Needed: an adapter between the end of a mast's crossbar and a stereo camera that looks away from it.

- The bar is 40 x 40 slotted profile with one M8 thread, 24 deep, in the middle of its end. Take that middle as the datum.
- The camera's flat back, 158 x 32, lies against the adapter's other side. It has M4 threads, 10 deep, 30 mm to the left and right of the datum.
- The camera's lead leaves its back 12 mm below the datum, is 4 mm thick, and goes on into the 8 mm slot in the bar's underside. It should be possible to lay it in with its plug on.
- Camera mass 0.23 kg, in 2 g bumps, outdoors.
- 100 a year.

The camera lies flat on the plate and covers its middle, so the M8 screw into the bar must be flush. A countersink for M8 is about 4.5 mm deep; in an 8 mm plate it leaves 3.5 mm of straight hole below. That settles the thickness, since the load of about 5 N doesn't.

The outline is the bar's own 40 mm square with a wing on each side, 80 across and 20 high. The wings carry two 4.5 mm holes 60 apart. Those lie 10 mm outside the bar, so M4 screws go in from behind with the camera held in place.

A notch 8 mm wide, open at the lower edge, lines up with the bar's slot. The lead goes in sideways, with its plug on. The plate is cut by laser from 6061-T6, then drilled and countersunk in a jig; tumbling breaks its edges.

The model, in OpenSCAD:

```openscad
// Camera plate.

$fn = 96;
eps = 0.01;

// clearance holes
CLEAR_4 = 4.5;
CLEAR_8 = 9;
SINK = 2.24;  // head diameter of ISO 10642 over its thread
CAMERA_SCREW = 30;
PROFILE = 40;
CAMERA_PLATE_T = 8;

module rounded_square(size, r) {
    offset(r = r) square(size - 2 * r, center = true);
}

module slot(length, width) {
    hull()
        for (x = [-1, 1] * (length - width) / 2)
            translate([x, 0]) circle(d = width);
}

// through hole with a 90 degree countersink, its head flush with z = 0
module countersunk_hole(d, head_d, depth) {
    rotate_extrude()
        polygon([
            [0, -depth - eps],
            [d / 2, -depth - eps],
            [d / 2, -(head_d - d) / 2],
            [head_d / 2 + eps, eps],
            [0, eps]
        ]);
}

difference() {
    linear_extrude(CAMERA_PLATE_T)
        difference() {
            union() {
                rounded_square(PROFILE, 3);
                slot(2 * CAMERA_SCREW + 20, 20);
            }
            translate([0, -PROFILE / 2])
                rotate(90) slot(20, 8);  // for the camera's lead
        }
    translate([0, 0, CAMERA_PLATE_T])
        countersunk_hole(CLEAR_8, 8 * SINK, CAMERA_PLATE_T);
    for (x = [-CAMERA_SCREW, CAMERA_SCREW])
        translate([x, 0, -eps])
            cylinder(d = CLEAR_4, h = CAMERA_PLATE_T + 2 * eps);
}
```
